- Carries a float arm's turn to a magnet rotor inside an oil tank. Distances are from the end that bears on a flat bronze thrust pad.
- Magnet rotor: 6 mm bore, 2 mm cross pin at 9.5 mm.
- Bushes, about 6.01 mm bore: 13.5 to 18.5 mm and 86.5 to 91.5 mm.
- Crank: 6 mm bore from 92.5 to 106.5 mm, 2 mm cross pin at 99.5 mm, parallel to the first.
- The magnets press the shaft on the pad with up to an estimated 25 N. Friction there must stay near 1 N mm.
- When the float drops dry, the crank pushes sideways with 420 N at 99.5 mm.
- Oil at up to 90 °C; 3,000 a year.

The sideways blow settles the material. Its lever to the middle of the outer bush is 10.5 mm, so the 5.96 mm shaft sees 420 × 10.5 / 20.8 = 212 MPa. Soft stainless can yield at about that stress, so the shaft is 420, hardened to 50 HRC and then ground. The hard surface also suits the bushes and the thrust point.

The end on the pad is coned down to a 1 mm flat. With 25 N and a friction factor of 0.15 it drags about 25 × 0.15 × 0.33 = 1.2 N mm; a full-width end would drag six times as much.

The shaft is one plain diameter, 106.5 mm long, with no groove to weaken it. Both 2 mm pin holes are reamed in one jig before hardening, which keeps rotor and crank in line. The crank end has a 0.3 mm chamfer and finishes flush with the crank.

The model, in CadQuery:

```python
"""Drive shaft."""

import cadquery as cq

WALL_Z = 21
REGISTER_Z = 5
SHAFT_D = 5.96
SHAFT_EDGE = 0.3
POINT_D = 1
CROSS_PIN_D = 2
BUSH_FLANGE_T = 1
THRUST_T = 1.5
HOLDER_PIN_AT = 10
MAGNET_GAP = 1
SHAFT_SUNK = THRUST_T - MAGNET_GAP
CARRIER_L = 76  # the float clears a tank pad and wall of 30 together
CRANK_W = 14
CRANK_GAP = 1
NECK_Z = REGISTER_Z - CARRIER_L
ARM_Z = NECK_Z - BUSH_FLANGE_T - CRANK_GAP - CRANK_W / 2
DRIVE_SHAFT_L = WALL_Z - THRUST_T - ARM_Z + CRANK_W / 2


def cross_hole(z):
    return (
        cq.Workplane("XZ", origin=(0, 0, z))
        .circle(CROSS_PIN_D / 2)
        .extrude(SHAFT_D, both=True)
    )


def shaft(length):
    """From its point, with the hole for the holder's pin."""
    return (
        cq.Workplane("XY")
        .circle(SHAFT_D / 2)
        .extrude(length)
        .faces("<Z")
        .edges()
        .chamfer((SHAFT_D - POINT_D) / 2)
        .cut(cross_hole(HOLDER_PIN_AT - SHAFT_SUNK))
    )


result = (
    shaft(DRIVE_SHAFT_L)
    .faces(">Z")
    .edges()
    .chamfer(SHAFT_EDGE)
    .cut(cross_hole(DRIVE_SHAFT_L - CRANK_W / 2))
)
```
